A compression spring throws a switch crank over dead centre. This part carries the spring on the crank pin and keeps it straight; 600 a year.

Distances are along the spring from the crank pin's axis.
- Crank pin: 10 diameter. Along the pin there is 28.4 mm of room between a roller and a crank arm, about central on the spring's line.
- Spring: 28 outside, 4.5 wire, 128 free. It must be 86 long at dead centre, where it pushes 965 N.
- Far end: the spring seats on a swivelling block with a 12 mm bore through it. The seat is at 96 at dead centre, up to 113 at rest and 118 at the extreme overrun. The block's pivot is 9 beyond the seat, and its bore ends 16 beyond the pivot.

The part must slide in that bore and never leave it. Greased, indoors.

At 128 free length on a 23.5 mean diameter the spring is over five times as long as it is wide, so it would bow without a guide. One turned piece does both jobs. Free-cutting steel suits it, since nothing is welded.

The head is 28 in diameter, which fills the room on the pin and backs the whole spring end. Its seat lies 10 from the pin's axis, so the spring is 86 long when the block's seat is at 96. A 10.1 eye is drilled across the head, with nearly 5 mm of steel between eye and seat.

From the head an 18.2 spigot fills the spring's 19 bore up to 70. It then tapers to an 11.8 shank by 74, still 22 short of the block at dead centre. The rod ends at 140. At the overrun the block's pivot is at 127, so the shank still reaches 13 past it.

CAD program (build123d, mm):

```python
"""Spring rod."""

import math
from build123d import *

CRANK_PIN = 10
ROD_D = 12
ROD_L = 140
ROD_HEAD = 10
ROD_HEAD_D = 28
ROD_EYE = CRANK_PIN + 0.1
TOGGLE_SPRING = (4.5, 28, 14, 128)  # wire, outside diameter, active coils, free length; 965 N at 86 long
ADD, CUT = Mode.ADD, Mode.SUBTRACT
X, Y, Z = Vector(1, 0, 0), Vector(0, 1, 0), Vector(0, 0, 1)


def across(axis, at):
    """The sketch plane square to an axis; its coordinates are (y, z), (x, z) or (x, y)."""
    return {"X": Plane.YZ.offset(at), "Y": Plane.XZ.offset(-at), "Z": Plane.XY.offset(at)}[axis]


def push(sketch, axis, start, end, mode=ADD, taper=0):
    """Extrudes a sketch from start to end; a positive taper narrows it on the way."""
    way = {"X": X, "Y": Y, "Z": Z}[axis] * math.copysign(1, end - start)
    extrude([f if f.normal_at().dot(way) > 0 else -f for f in sketch.faces()], abs(end - start), dir=way, taper=taper, mode=mode)


def rounds(points, d, start, end, axis="Z", mode=ADD, taper=0):
    with BuildSketch(across(axis, start)) as circles:
        with Locations(*points):
            Circle(d / 2)
    push(circles.sketch, axis, start, end, mode, taper)


def holes(points, d, start, end, axis="Z", taper=0):
    rounds(points, d, start, end, axis, CUT, taper)


def outline(plane, corners):
    """A closed sketch through corners (u, v) or (u, v, radius)."""
    with BuildSketch(plane) as shape:
        Polygon(*[c[:2] for c in corners], align=None)
        for u, v, r in (c for c in corners if len(c) > 2):
            fillet(shape.vertices().sort_by_distance((u, v, 0))[0], r)
    return shape.sketch


def turned(corners, mode=ADD):
    """Revolves (radius, z) corners about Z."""
    revolve(outline(Plane.XZ, corners).faces(), Axis.Z, mode=mode)


O = [(0, 0)]

r, head, spigot = ROD_D / 2 - 0.1, ROD_HEAD_D / 2, TOGGLE_SPRING[1] / 2 - TOGGLE_SPRING[0] - 0.4
with BuildPart() as rod:
    turned([(0, -ROD_HEAD), (head - 2.5, -ROD_HEAD), (head, 2.5 - ROD_HEAD), (head, ROD_HEAD), (spigot, ROD_HEAD), (spigot, ROD_L / 2), (r, ROD_L / 2 + 4), (r, ROD_L - 1), (r - 1, ROD_L), (0, ROD_L)])
    holes(O, ROD_EYE, -ROD_HEAD_D, ROD_HEAD_D, "X")

result = rod.part
```
